This plate is the left half of a toy clockwork's frame, 10.6 mm wide over both plates, and the motor is built up on it. From the winding arbor (2.2 mm pivot), in mm back and up, it carries a 1.5 crankshaft at −7.55, 9.33, pivots of 1.0 at 3.04, 11.35, at 3.04, 19.95 and at −12.2, −2, and a 2.0 guide pin at −7.55, 25.33, while a 1.5 rod passes at −2.5, 24.5. A leg slides 1.2 outside it, a strap with slots 20 apart lies 1.9 outside, centred at −1.05, −6.3, the torso's back is 11.55 behind, a pan 10.7 wide inside takes the plates' toes, its rim 13.25 and its floor 15.1 below, an open spring 4.6 wide must stay off the shafts at 12 and 11.75 from the arbor, and the post at −12.2, −2 pushes with up to 19 N; 50,000 a year.

Seven holes must keep their places and much else must be held, so I let one stamping of 0.4 mm zinc-plated steel do it all. The bearing holes are pierced in one stroke, 0.08 mm over their shafts. The post's 19 N on a 1 mm pivot gives 19/(1 × 0.4) = 48 MPa, which plain steel bears.

Three walls fold inward, and their shoulders set the distance to the right plate, in which their tangs are folded over. Three tongues, 10.2 mm from the arbor and 4.5 mm deep, stand on both sides of each fast shaft and stop the opening coils.

Outward, a round pad and a rib rise 1.1 mm and leave the leg 0.1 mm. Two ears carry the strap on their tangs, and a lug goes through the torso's back.

The model, in build123d:

```python
"""Left side plate, laid flat: x is back and y up from the winding arbor, z outward from the plate's inner face. Tangs and lug are drawn folded over, as after assembly."""

import math
from collections import namedtuple
from build123d import *

TIN = 0.22  # sheet of the torso's back
LAP_GAP = 0.05
PLAY, BEARING_PLAY = 0.1, 0.08  # loose holes over their pins, and the clockwork's bearings over their shafts
BITE = 0.04
TORSO_D = 14
ROD_Z = 62
ROD_D = 1.5
ROD_SEAT = 1.8
LEG_T = 0.5
LEG_X = 6.5
LEG_SET = 6.5
SIDE_PLAY = 0.2
ARBOR_AT = (2.5, 37.5)
MODULE = 0.5
GEAR_TEETH, CRANK_TEETH, ESCAPE_TEETH = 40, 8, 7
CRANK_BEARING, ESCAPE_BEARING = 129, 75  # degrees from +x, seen from the arbor
GUIDE_RISE = 16
PIN_D = 2
WIRE = 1.5
PIVOT_D = 1
POST_AT = (-12.2, -2)
FRAME_T, FRAME_R, FRAME_W, TANG_R, TANG_W, TANG_FOLD = 0.4, 0.4, 10.6, 0.2, 1.6, 2
FRAME_FOOT, FRAME_TOP, FRAME_FRONT, FRAME_BROW = -13.2, 29.4, -16, -11.8
END_WALLS, END_WALL_H, TOP_WALL, TOP_WALL_Z = (-12.2, 5.8), 3.6, (-0.5, 5.5), 28.4
FRAME_TOE, TOE_DROP, RELIEF = (-10, 3.6), 1.1, 0.8  # the plates' toes stand in the pan
LUG_Z, LUG_W = 22, 2.4  # lugs through the torso's back
RIB_Z, RIB_L, RIB_W, PAD_D = -6.3, 9, 1.2, 3.4
STIRRUP_SPAN = 20.4
STIRRUP_W = 3
GUARDS, GUARD_R, GUARD_W, GUARD_GAP = (48, 102, 156), 10.2, 2.4, 0.5  # tongues of the left plate keep the spring off the fast shafts
JOURNAL_D = 3.5
ARBOR_PIVOT = 2.2
SPRING_X = 0.2
ANCHOR_RISE = 8.6


def polar(r, degrees, centre=(0, 0)):
    return centre[0] + r * math.cos(math.radians(degrees)), centre[1] + r * math.sin(math.radians(degrees))


CRANK_AT = polar(MODULE * (GEAR_TEETH + CRANK_TEETH) / 2, CRANK_BEARING)
ESCAPE_AT = polar(MODULE * (GEAR_TEETH + ESCAPE_TEETH) / 2, ESCAPE_BEARING)
GUIDE_AT = polar(GUIDE_RISE, 90, CRANK_AT)
ANCHOR_AT = polar(ANCHOR_RISE, 90, ESCAPE_AT)
ROD_AT = (-ARBOR_AT[0], ROD_Z - ARBOR_AT[1])
LEG_MID = CRANK_AT[0] + LEG_SET
INNER = FRAME_W / 2 - FRAME_T  # inner face of a side plate
PAD_H = LEG_X - PLAY - FRAME_W / 2
FRAME_BACK = TORSO_D + LAP_GAP - ARBOR_AT[0]
GUIDE_RING_X = LEG_X + LEG_T + SIDE_PLAY
Bend = namedtuple("Bend", "start end angle radius")  # what lies to the left of start -> end turns up


def k_factor(radius, t):
    return 0.38 if radius <= t else 0.43 if radius <= 3 * t else 0.5


def allowance(t, radius, angle=90):
    return math.radians(abs(angle)) * (radius + k_factor(radius, t) * t)


def setback(t, radius, angle=90):
    """From a bend's outside corner back to its line in the flat."""
    return (radius + t) * math.tan(math.radians(abs(angle)) / 2) - allowance(t, radius, angle) / 2


def across(u, v0, v1, way, angle, radius):
    """A bend along v at u, of what lies toward way."""
    return Bend(*[(u, v1 + 0.01), (u, v0 - 0.01)][::way], angle, radius)


def along(v, u0, u1, way, angle, radius):
    """A bend along u at v, of what lies toward way."""
    return Bend(*[(u0 - 0.01, v), (u1 + 0.01, v)][::way], angle, radius)


def folded(sheet, t, bends):
    """Sketched bends on a flat that stands on z = 0, listed from the base outward."""
    up = Vector(0, 0, 1)
    for start, end, angle, radius in reversed(bends):
        line = Vector(end) - Vector(start)
        way, width = line.normalized(), allowance(t, radius, angle)
        out = up.cross(way)
        root = Vector(start) - out * width / 2
        zone = Solid.make_box(line.length, width, t + 0.02, Plane(root - up * 0.01, x_dir=way, z_dir=up))
        sections = [f for s in sheet.solids() for part in (s & zone).solids() for f in part.faces() if abs((f.center() - root).dot(out)) < 1e-5]
        beyond = sections[0].center() + out * (width + 0.005)
        hinge = Axis(root + up * (t + radius if angle > 0 else -radius), way if angle > 0 else -way)
        parts = [s.translate(-out * width).rotate(hinge, abs(angle)) if s.is_inside(beyond) else s for s in sheet.cut(zone).solids()]
        sheet = parts[0].fuse(*parts[1:], *[Solid.revolve(f, abs(angle), hinge) for f in sections]).clean()
    return sheet


def outline(corners):
    """A face through corners (u, v) or (u, v, radius)."""
    if sum(a[0] * b[1] - a[1] * b[0] for a, b in zip(corners, [*corners[1:], corners[0]])) < 0:
        corners = corners[::-1]
    points, ends, edges = [Vector(c[0], c[1]) for c in corners], [], []
    for k, corner in enumerate(corners):
        way_in, way_out = (points[k] - points[k - 1]).normalized(), (points[(k + 1) % len(points)] - points[k]).normalized()
        reach = corner[2] * math.tan(math.radians(way_in.get_angle(way_out)) / 2) if len(corner) > 2 else 0
        ends.append((points[k] - way_in * reach, points[k] + way_out * reach, way_in))
    for (_, last, _), (start, end, way_in) in zip([ends[-1], *ends], ends):
        if (start - last).dot(way_in) < -1e-6:
            raise ValueError(f"no room for the radius near {start}")
        edges += [Edge.make_line(last, start)] if (start - last).length > 1e-6 else []
        edges += [Edge.make_tangent_arc(start, way_in, end)] if (end - start).length > 1e-6 else []
    return Sketch([Face(Wire(edges))])


def both_sides(half):
    """The corners of one half, and their mirror images about u = 0."""
    return [*half, *[(-c[0], *c[1:]) for c in reversed(half)]]


def oblong(u, v, du, dv, radius=0.1):
    return [(u + i * du / 2, v + j * dv / 2, radius) for i, j in ((-1, -1), (1, -1), (1, 1), (-1, 1))]


Emboss = namedtuple("Emboss", "at length width height hole")  # the flat top; round if length = width; a negative height goes down


def embossed(sheet, t, forms):
    """Forms with walls at 45 degrees; the underside is the same shape one thickness lower."""
    for at, length, width, height, hole in forms:
        h, plane = abs(height), Plane((*at, 0 if height > 0 else t), x_dir=(1, 0, 0), z_dir=(0, 0, height))
        with BuildPart() as mound:
            for z, spread in ((0, 2 * h), (h, 0)):
                with BuildSketch(Plane.XY.offset(z)):
                    Circle((width + spread) / 2) if length == width else SlotOverall(length + spread, width + spread)
            loft(ruled=True)
        sheet = sheet + plane.offset(t) * mound.part - plane * mound.part
        if hole:
            sheet -= Solid.make_cylinder(hole / 2, h + 2 * t, plane)
    return sheet


TANG_Z = FRAME_FOOT + END_WALL_H / 2 + 0.1
TOP_TANG = sum(TOP_WALL) / 2
LUG_FOLD = FRAME_BACK + TIN - TANG_R + allowance(FRAME_T, TANG_R) / 2


def tanged(line, way, reach, low, high, middle):
    """Corners (out, along) of a flange that has a shoulder reach from its bend line, and a tang beyond it; and the tang's fold."""
    fold, w = reach + FRAME_T - TANG_R + allowance(FRAME_T, TANG_R) / 2, TANG_W / 2
    corners = [(reach, low), (reach, middle - w), (fold + TANG_FOLD, middle - w, 0.4), (fold + TANG_FOLD, middle + w, 0.4), (reach, middle + w), (reach, high)]
    return [(line + way * d, *rest) for d, *rest in corners], line + way * fold


def side_plate_pattern(side):
    """side is 1 for the left plate, in which the motor is built: three walls and the spring's guards fold in from it, and the walls' tangs lock the right one.
    Two ears fold out from each plate, for the leg guide."""
    t, r, back, w = FRAME_T, FRAME_R, setback(FRAME_T, FRAME_R), TANG_W / 2
    reach, wall_top = FRAME_W - t - back, FRAME_FOOT + END_WALL_H
    ear_low, ear_high = RIB_Z - STIRRUP_W / 2, RIB_Z + STIRRUP_W / 2
    lug = [(FRAME_BACK, LUG_Z - LUG_W / 2), (LUG_FOLD + TANG_FOLD, LUG_Z - LUG_W / 2, 0.5), (LUG_FOLD + TANG_FOLD, LUG_Z + LUG_W / 2, 0.5), (FRAME_BACK, LUG_Z + LUG_W / 2)]
    bends, tabs, ends = [], [across(LUG_FOLD, LUG_Z - LUG_W / 2, LUG_Z + LUG_W / 2, 1, side * 90, TANG_R)], []
    for s, u, toe, edge in zip((-1, 1), END_WALLS, FRAME_TOE, (FRAME_FRONT, FRAME_BACK)):  # from the toe up the front edge, and up the rear one
        wall_line, ear_line = u - s * back, LEG_MID + s * (STIRRUP_SPAN / 2 - back)
        foot = [(u + s * 1.1, FRAME_FOOT, 0.5), (u + s * 1.1, wall_top, 0.5)]
        if side > 0:
            foot, fold = tanged(wall_line, s, reach, FRAME_FOOT, wall_top, TANG_Z)
            bends.append(across(wall_line, FRAME_FOOT, wall_top, s, -90, r))
            tabs.append(across(fold, TANG_Z - w, TANG_Z + w, s, -90, TANG_R))
        ear, fold = tanged(ear_line, s, GUIDE_RING_X - INNER - back, ear_low, ear_high, RIB_Z)
        bends.append(across(ear_line, ear_low, ear_high, s, side * 90, r))
        tabs.append(across(fold, RIB_Z - w, RIB_Z + w, s, side * 90, TANG_R))
        throat = s * min(s * wall_line, s * ear_line) - s * RELIEF
        ends.append([(toe, FRAME_FOOT - TOE_DROP, 0.5), (toe, FRAME_FOOT, 0.3), *foot, (throat, wall_top, 0.3), (throat, ear_low, 0.3 if s < 0 else 1.4), *ear,
                     (ear_line - s * RELIEF, ear_high, 0.3), (ear_line - s * RELIEF, ear_high + RELIEF, 0.3), (edge, ear_high + RELIEF, 1)])
    top, lances = [(TOP_WALL[1] + 1.5, FRAME_TOP, 1.5)], []
    if side > 0:
        (u0, u1), line = TOP_WALL, TOP_WALL_Z - back
        wall, fold = tanged(line, 1, reach, u0, u1, TOP_TANG)
        top = [(u1 + 2, line - 1, 1), (u1, line - 1, 0.3), *[(v, u, *radius) for u, v, *radius in wall[::-1]], (u0, line - 1, 0.3), (u0 - 1, line - 1, 0.3), (u0 - 1, FRAME_TOP, 0.5)]
        bends.append(along(line, u0, u1, 1, -90, r))
        tabs.append(along(fold, TOP_TANG - w, TOP_TANG + w, 1, -90, TANG_R))
        line, half = GUARD_R + back, GUARD_W / 2
        tip, root = line + back - (FRAME_W / 2 - SPRING_X - SIDE_PLAY), line + RELIEF
        lance = outline(both_sides([(half, tip, 0.8), (half, root, 0.2), (half + GUARD_GAP, root, 0.2), (half + GUARD_GAP, tip - GUARD_GAP, 0.8 + GUARD_GAP)]))
        for bearing in GUARDS:
            lances.append(lance.rotate(Axis.Z, bearing - 90))
            bends.append(Bend(*[polar(half + 0.01, bearing + a, polar(line, bearing)) for a in (-90, 90)], -90, r))
    front = [(FRAME_BROW, FRAME_TOP, 2), (FRAME_BROW, 14, 4), (FRAME_FRONT, 5, 4)]
    holes = [((0, 0), (ARBOR_PIVOT if side > 0 else JOURNAL_D) + BEARING_PLAY), (CRANK_AT, WIRE + BEARING_PLAY), *[(at, PIVOT_D + BEARING_PLAY) for at in (ESCAPE_AT, ANCHOR_AT, POST_AT)],
             (ROD_AT, ROD_D + 2 * PLAY if side > 0 else ROD_SEAT - BITE)]  # the knurls for the rod's caps pass through
    slots = [*[oblong(u - s * t / 2, TANG_Z, t + 2 * PLAY, TANG_W + 2 * PLAY) for s, u in zip((-1, 1), END_WALLS)], oblong(TOP_TANG, TOP_WALL_Z - t / 2, TANG_W + 2 * PLAY, t + 2 * PLAY)]
    with BuildSketch() as flat:
        add(outline(ends[1] + lug + [(FRAME_BACK, LUG_Z + 2.5, 1)] + top + front + ends[0][::-1]))
        for at, d in holes:
            with Locations(at):
                Circle(d / 2, mode=Mode.SUBTRACT)
        add(lances if side > 0 else [outline(slot) for slot in slots], mode=Mode.SUBTRACT)
    forms = [Emboss(GUIDE_AT, PAD_D, PAD_D, side * PAD_H, PIN_D + BEARING_PLAY), Emboss((LEG_MID, RIB_Z), RIB_L, RIB_W, side * PAD_H, 0)]  # the leg slides on these
    return flat.sketch, bends, tabs, forms


is_set = True
side = 1
is_set = is_set

flat, bends, tabs, forms = side_plate_pattern(side)
with BuildPart() as plate:
    extrude(flat, FRAME_T)
    add(embossed(plate.part, FRAME_T, forms), mode=Mode.REPLACE)
    add(folded(plate.part, FRAME_T, bends + tabs * is_set), mode=Mode.REPLACE)

result = plate.part
```
